A 1 kHz welding transformer has its windings cast in resin round the middle leg of an earthed steel core. This part is the insulating wall between the two.

- Core leg: 60 x 80 mm with square edges, made of two cores side by side. Its lower half stands before the part goes on; its upper half must slide in afterwards.
- Core window: 128.9 mm high, with a radius of 2 mm in its corners, where the leg meets the core's ends. The part may not keep the core halves from closing.
- Windings: inside edge 70 x 90 mm. The resin between them and the part will be cast to suit its outside.
- Voltage: 500 V on the primary, pulsed; the core is earthed.
- Temperature: up to 130 °C at the winding.
- The wall must have no seam or pinhole right through it.
- One per machine, 30 a year.

A wall without a seam is best wound, so this is glass cloth in resin, laid up on a rectangular mandrel. Several layers also cover one another's pinholes, and glass and resin stand 130 °C.

The inside is 61 x 81 mm, 0.5 mm clear of the leg all round, so that two cores with a little misfit still slide in. The inner corners have a radius of only 1 mm; above 1.7 mm they would foul the core's square edges. The wall is 2 mm thick, which makes the outside 65 x 85 mm and leaves 2.5 mm for resin before the windings begin.

It is 126.9 mm long in a window of 128.9 mm. The 1 mm left at each end lets the core halves close on each other and not on the sleeve. The 2 mm radius in the window's corners still stands 0.27 mm out from the leg where the sleeve ends. With plain ends, only 0.23 mm of the 0.5 mm would be left there; cores with more misfit would land on the sleeve and stay open. So the inner edges of both ends have a bevel of 1 mm x 45°. It begins 2 mm from the window's end, where the radius runs out, and so gives back the full 0.5 mm. It thins the wall to 1 mm at the very end, but the windings stay 4 mm from the window's end, and beside them the wall has its full 2 mm.

The part in build123d (millimetres):

```python
"""Core sleeve. Glass cloth in resin: the wall between the windings and the core's earthed middle leg."""

from build123d import *

UP = (0, 0, 1)
CUT = Mode.SUBTRACT


def span(width, middle=0):
    return middle - width / 2, middle + width / 2


T19 = 19.05
T25 = 25.4
CORE_BUILD = 30
CORE_STRIP = 80
DIODE_T = 8
COIL_GAP = T25 / 2 + DIODE_T
SPACER_T = 2
PANCAKE_T = COIL_GAP - SPACER_T
WINDING_H, RESIN_SKIN = 2 * (COIL_GAP + T19 + SPACER_T + PANCAKE_T), 4
CORE_WINDOW_H = WINDING_H + 2 * RESIN_SKIN
CORE_SLEEVE_GAP, CORE_SLEEVE_T = 0.5, 2
CORE_SLEEVE_BEVEL = 1  # clears the 2 mm radius in the corners of the core's window


def outline(points, plane=Plane.XY):
    """A closed sketch through (u, v) or (u, v, corner radius)."""
    with BuildSketch(plane) as sketch:
        Polygon(*[p[:2] for p in points], align=None)
        for u, v, radius in [p for p in points if len(p) == 3 and p[2]]:
            fillet(sketch.vertices().sort_by_distance((u, v, 0))[0], radius)
    return sketch.sketch


def oblong(u, v, radius=0):
    return [(u[0], v[0], radius), (u[1], v[0], radius), (u[1], v[1], radius), (u[0], v[1], radius)]


def centred(size, radius=0):
    return oblong(span(size[0]), span(size[1]), radius)


def along_z(points, z, mode=Mode.ADD):
    extrude(outline(points, Plane.XY.offset(min(z))), abs(z[1] - z[0]), dir=UP, mode=mode)


def round_core_leg(gap):
    return centred((2 * (CORE_BUILD + gap), CORE_STRIP + 2 * gap), gap + CORE_SLEEVE_GAP)


z = span(CORE_WINDOW_H - SPACER_T)
with BuildPart() as part:
    along_z(round_core_leg(CORE_SLEEVE_GAP + CORE_SLEEVE_T), z)
    along_z(round_core_leg(CORE_SLEEVE_GAP), z, CUT)
    chamfer([edge for end in part.faces().filter_by(Axis.Z) for edge in end.inner_wires()[0].edges()], CORE_SLEEVE_BEVEL)

result = part.part
```
